The arms of a quadcopter are clamped by M3 socket-head screws from below. Their heads would dig into the laminated floor plate, so something has to spread the load. The frame also stands on these screws.

- Screw: ISO 4762 M3 x 16, head 5.5 mm across and 3 mm high, 2.5 mm key from below
- Tightened to 1 N m, about 1,700 N of clamping
- The nut's thread ends up to 14 mm above the plate's underside; the screw must pass right through it
- The nearest other opening in the plate is 7 mm across, 7.42 mm from the screw
- The screw head, not this piece, must touch the ground
- Wet grass, grit, frequent removal
- 6,400 a year

Pressure on the laminate settles the diameter. Under a bare head, 1,700 N on about 16 mm² is 106 MPa. A face 8.6 mm across with a 3.2 mm hole has 50 mm², which brings it down to 34 MPa. At the inner screws the rim overhangs the 7 mm opening by less than 0.4 mm, which costs little area.

The head lies in a cup 5.8 mm across, which shields its sides from grit and stones. The washer is 3 mm high with a 1 mm floor, so the head stands 1 mm out and takes the ground contact. The thin floor also leaves the 16 mm screw long enough to pass through its nut.

It is a round part needed by the thousand, so it is turned, drilled and parted from 7075-T6 bar in one chucking, cup outwards, then anodised. Outside it tapers to 7.4 mm, which leaves a 0.8 mm wall at the cup's mouth.

CAD program (OpenSCAD, mm):

```openscad
// Cone washer. z = 0 bears on the plate; the screw's head lies in the cup.

$fn = 96;

M3_CLEAR = 3.2;
WASHER_D = 8.6;
WASHER_TIP_D = 7.4;
WASHER_H = 3;
WASHER_RIM = 0.8;
WASHER_BORE = 5.8;
WASHER_FLOOR = 1;

module washer() {
    rotate_extrude()
        polygon([
            [M3_CLEAR / 2, 0],
            [WASHER_D / 2, 0],
            [WASHER_D / 2, WASHER_RIM],
            [WASHER_TIP_D / 2, WASHER_H],
            [WASHER_BORE / 2, WASHER_H],
            [WASHER_BORE / 2, WASHER_FLOOR],
            [M3_CLEAR / 2, WASHER_FLOOR]
        ]);
}

washer();
```
